Rain and mud must stay out of a robot hull whose flat aluminium lid is taken off for service. The lid closes on a flat steel rim 15 mm wide, 305 by 605 mm outside and 275 by 575 mm inside, held by ten M5 screws; from the rim's centre these lie 145 mm to each side at -198, 0 and 198 mm along, and 295 mm to each end at 75 mm either side. Round every screw a metal ring, 8 mm across and 2.5 mm high, sets the gap that this seal must fill, on 60 hulls a year.

The screws are up to 198 mm apart and the lid is thin sheet, so the seal must close the gap with little force. Soft closed-cell foam does that; solid rubber would push the lid up between the screws.

I take foam 4 mm thick. The rings stop it at 2.5 mm, a squeeze of 38 %, which leaves it room to follow a rim that is not quite flat after welding.

The frame covers the full 15 mm of the rim and is cut in one piece. Strips would waste less foam but leave joints where water could creep in. At 60 a year it is laser-cut, with no die to pay for. Ten 8 mm holes take the rings and leave 3.5 mm of foam on either side of each. An adhesive back holds the frame on the rim when the lid comes off.

The part in OpenSCAD (millimetres):

```openscad
// Hatch gasket.

$fn = 96;

SIDES = [1, -1];
ENDS = [1, -1];
FOAM_T = 4;
GASKET_STOP_D = 8;
HATCH_SCREW_X = 145;
HATCH_SCREW_Y = 295;
HATCH_END_PITCH = 150;
HATCH_SIDE_PITCH = 198;
COAMING_W = 15;
CORNER_R = 2;
OPENING = [2 * HATCH_SCREW_X - COAMING_W, 2 * HATCH_SCREW_Y - COAMING_W];
COAMING = [2 * HATCH_SCREW_X + COAMING_W, 2 * HATCH_SCREW_Y + COAMING_W];
HATCH_SCREWS = concat(
    [for (s = SIDES, k = [-1, 0, 1]) [s * HATCH_SCREW_X, k * HATCH_SIDE_PITCH]],
    [for (s = SIDES, e = ENDS) [s * HATCH_END_PITCH / 2, e * HATCH_SCREW_Y]]
);

module rounded_rectangle(size, r) {
    offset(r = r)
        square([size[0] - 2 * r, size[1] - 2 * r], center = true);
}

module holes(points, d) {
    for (p = points)
        translate(p)
            circle(d = d);
}

module gasket() {
    linear_extrude(height = FOAM_T)
        difference() {
            rounded_rectangle(COAMING, CORNER_R);
            rounded_rectangle(OPENING, CORNER_R);
            holes(HATCH_SCREWS, GASKET_STOP_D);
        }
}

gasket();
```
